Where a servo's lead leaves its case, something must seal the hole, ease the bend and keep a tug off the solder joints. Origin: the case's outer end face, on the lead's axis; z upwards.

- Lead: three cores side by side, 1.4 mm across at 1.4 mm pitch, joined by 0.7 mm webs.
- Exit: a notch in a wall 1.3 mm thick, 5.6 mm wide at its foot (z = -1.4), sides opening by 3 degrees, closed at z = 2.2 by a lip 0.45 mm thick on the upper case part. Behind the lip, the case gasket crosses the notch in a rebate that reaches up to z = 3.0.
- Behind the wall: a pocket 9.3 mm wide and 3 mm deep, down to z = -2.9. Above the rebate, the upper case part's wall continues the inner face, with free room 6.6 mm wide up to z = 4.2.
- Outside, under the tray: 6.5 mm of free length.
- Splash-proof. The case halves close on it from below.
- 200,000 a year.

Sealing and bending both want a soft part, and TPE can be injection moulded at this volume. The mould parts along the lead, and a slide forms the passage.

The neck is 0.1 to 0.2 mm oversize on each side, 0.1 mm at its foot and 0.05 mm at the top, so closing the case squeezes it into the notch, and presses the gasket onto its top.

The inner flange takes the pull. It is 9 mm wide and 1.5 mm thick, and lies behind the wall on three sides. The notch is open at the top, so a hook 6 mm wide reaches up to z = 4.0 behind the upper case part. The outer flange, 6.8 x 4.3 x 0.8 mm, bears on the wall outside and keeps the boot from being pushed in.

The passage follows the three cores. It narrows from 1.26 mm outside to 1.1 mm inside, so it grips 1.4 mm cores hardest at the inner flange. The tail tapers to 5.4 x 2.6 mm and ends 5.2 mm out, within the free length. Its holding force is to be tested.

CAD program (CadQuery, mm):

```python
"""Cable boot. Origin on the case's end face; the lead runs along X."""

import math
import cadquery as cq

CASE_L = 40
BAND_Z0 = 7.5
SHUT_OFF = 3
LIP_H = 0.7
CORE_D, LEAD_Z = 1.4, 5.3
CORE_WEB = 0.7
BOOT_FLANGE, BOOT_FLANGE_T, BOOT_ROOT, BOOT_TIP, BOOT_X1 = (6.8, 4.3), 0.8, (6.2, 3.5), (5.4, 2.6), 25.2
BOOT_NECK_W, BOOT_NECK_L, NOTCH_Z = 5.6, 1.4, 3.9
ANCHOR_W, ANCHOR_T, ANCHOR_Z0, HOOK_W, HOOK_Z = 9, 1.5, 2.5, 6, 9.3  # the boot's inner flange


def tan(angle):
    return math.tan(math.radians(angle))


def boot_passage():
    """It follows the three cores and their webs, and narrows inward to squeeze them."""
    sections = []
    for x, squeeze in ((-BOOT_NECK_L - ANCHOR_T, 0.3), (BOOT_X1 - CASE_L / 2, 0.14)):
        r, h = (CORE_D - squeeze) / 2, (CORE_WEB - squeeze) / 2
        dy = math.sqrt(r**2 - h**2)  # where a web meets its core
        outline = (
            cq.Workplane("YZ", origin=(x, 0, 0))
            .moveTo(-CORE_D + dy, h)
            .lineTo(-dy, h)
            .threePointArc((0, r), (dy, h))
            .lineTo(CORE_D - dy, h)
            .threePointArc((CORE_D + r, 0), (CORE_D - dy, -h))
            .lineTo(dy, -h)
            .threePointArc((0, -r), (-dy, -h))
            .lineTo(-CORE_D + dy, -h)
            .threePointArc((-CORE_D - r, 0), (-CORE_D + dy, h))
            .close()
        )
        sections.append(outline.val())
    return cq.Workplane(obj=cq.Solid.makeLoft(sections, True))


root = cq.Sketch().rect(*BOOT_ROOT).vertices().fillet(0.5)
tip = cq.Sketch().rect(*BOOT_TIP).vertices().fillet(0.5)
boot = (
    cq.Workplane("YZ", origin=(BOOT_FLANGE_T, 0, 0))
    .placeSketch(root, tip.moved(cq.Location(cq.Vector(0, 0, BOOT_X1 - CASE_L / 2 - BOOT_FLANGE_T))))
    .loft(ruled=True)
)
flange = cq.Workplane("YZ").rect(*BOOT_FLANGE).extrude(BOOT_FLANGE_T).edges("|X").fillet(0.4)

# The inner flange lies behind the notched wall on three sides, and hooks behind the upper case part on the fourth
foot_z, top_z, hook_z = ANCHOR_Z0 - LEAD_Z, BAND_Z0 + LIP_H - LEAD_Z, HOOK_Z - LEAD_Z
anchor = (
    cq.Workplane("YZ", origin=(-BOOT_NECK_L, 0, 0))
    .center(0, (foot_z + top_z) / 2)
    .rect(ANCHOR_W, top_z - foot_z)
    .extrude(-ANCHOR_T)
    .edges("|X")
    .fillet(0.4)
)
hook = [(0, top_z), (0, hook_z - 0.2), (0.2, hook_z), (ANCHOR_T / 2, hook_z), (ANCHOR_T, top_z)]
hook_body = (
    cq.Workplane("XZ")
    .polyline([(-BOOT_NECK_L - back, z) for back, z in hook])
    .close()
    .extrude(HOOK_W / 2, both=True)
)

# The neck fills the notch, a little oversize
low, high = NOTCH_Z - LEAD_Z - 0.1, BAND_Z0 - LEAD_Z + 0.05
foot, head = BOOT_NECK_W / 2 + 0.1, BOOT_NECK_W / 2 + 0.1 + (high - low) * tan(SHUT_OFF)
neck = (
    cq.Workplane("YZ")
    .polyline([(-foot, low), (foot, low), (head, 0), (head, high), (-head, high), (-head, 0)])
    .close()
    .extrude(-BOOT_NECK_L)
)

result = boot.union(flange).union(anchor).union(hook_body).union(neck).cut(boot_passage())
```
